Job: hold the water for a small mist maker inside a toy's jet pack, at least 5 ml net. The wick and the lid take 1.3 ml of your room.

Positions run rearward along the barrel's axis; heights are from that axis.

- Front neighbour: a flange whose rear face is at 3.0 mm.
- Rear: the lid's plate begins at 29.5 mm. It is 22.4 mm across, with a 19.6 mm spigot reaching 1.5 mm into the tank.
- A coil spring of 3.8 mm inside diameter stands on the axis against your front wall, from 4.5 mm, and pushes the wick rearward.
- Filling is from above at 16.5 mm, through a 15 mm hole in the barrel. A soft cap with a 12.6 mm plug, 4.4 mm long, closes it, and a 0.5 mm vent in the cap lets air in as the water goes; the cap's rim rests at height 15.8 mm.

The barrel and its ribs leave 24.4 mm clear across. Plain water, room temperature, thumb pressure on the cap. 200,000 a year.

The length is set by the neighbours, so the diameter has to give the volume. At 22.4 mm outside with 1.3 mm walls, the bore tapers from 19.8 to 19.3 mm over 25 mm: 7.5 ml, or about 6.2 ml after wick and lid.

ABS takes solvent cement, which makes a watertight joint at the lid. The tank is moulded with its open end rearward and drawn along its axis, so it tapers toward the front. The front face at 3.2 mm leaves 0.2 mm to the flange ahead.

A slide forms the filler neck, 14.6 mm across at the top, with 0.2 mm all round in the barrel's hole. Its bore is 12.0 mm at the rim, which squeezes the 12.6 mm plug by 0.6 mm.

A pin, 3 mm high, stands inside the front wall, and centres and holds the spring. It tapers from 3.7 mm at its tip, which enters the spring freely, to 4.0 mm at its foot, which stretches the last coil by 0.2 mm, so that it grips. A 3.6 mm pin with 1° of draft is only 3.7 mm at its foot, 0.1 mm loose in the spring: with the wick out and the toy tipped tail down, the spring slides off and can drop out. A tube pushes the spring down to the wall before the lid goes on.

The part in FreeCAD (millimetres):

```python
"""Tank. Holds about 6.2 ml with wick and lid in place; only its filler neck shows."""

import math
import FreeCAD as App
import Part
from FreeCAD import Vector

DRAFT, SLIGHT = 1, 0.6  # draft of the neck's outside; of the tank's walls and the neck's bore
TANK_R, TANK_FROM, TANK_TO, TANK_WALL = 11.2, 3.2, 29.5, 1.3
FILLER_X = 16.5
FILLER_D = 14.6
FILLER_TOP = 15.8


def cone(d, start, end, draft=DRAFT):
    """A pin or hole from start to end, d across at start, that widens by its draft toward end."""
    axis = end - start
    grown = d + 2 * axis.Length * math.tan(math.radians(draft))
    return Part.makeCone(d / 2, grown / 2, axis.Length, start, axis)


def tank_room():
    return cone(2 * (TANK_R - TANK_WALL), Vector(TANK_TO, 0, 0), Vector(TANK_FROM + TANK_WALL, 0, 0), -SLIGHT)


tank = cone(2 * TANK_R, Vector(TANK_TO, 0, 0), Vector(TANK_FROM, 0, 0), -SLIGHT)
tank = tank.fuse(cone(FILLER_D, Vector(FILLER_X, 0, FILLER_TOP), Vector(FILLER_X, 0, 5)))
tank = tank.cut(cone(FILLER_D - 2.8, Vector(FILLER_X, 0, 5), Vector(FILLER_X, 0, FILLER_TOP), SLIGHT))
tank = tank.cut(tank_room())
# spring seat, 4.0 across at the wall, where the last coil grips
tank = tank.fuse(cone(3.7, Vector(TANK_FROM + TANK_WALL + 3, 0, 0), Vector(TANK_FROM + 1, 0, 0), 2.86))

result = tank.removeSplitter()
Part.show(result)
```
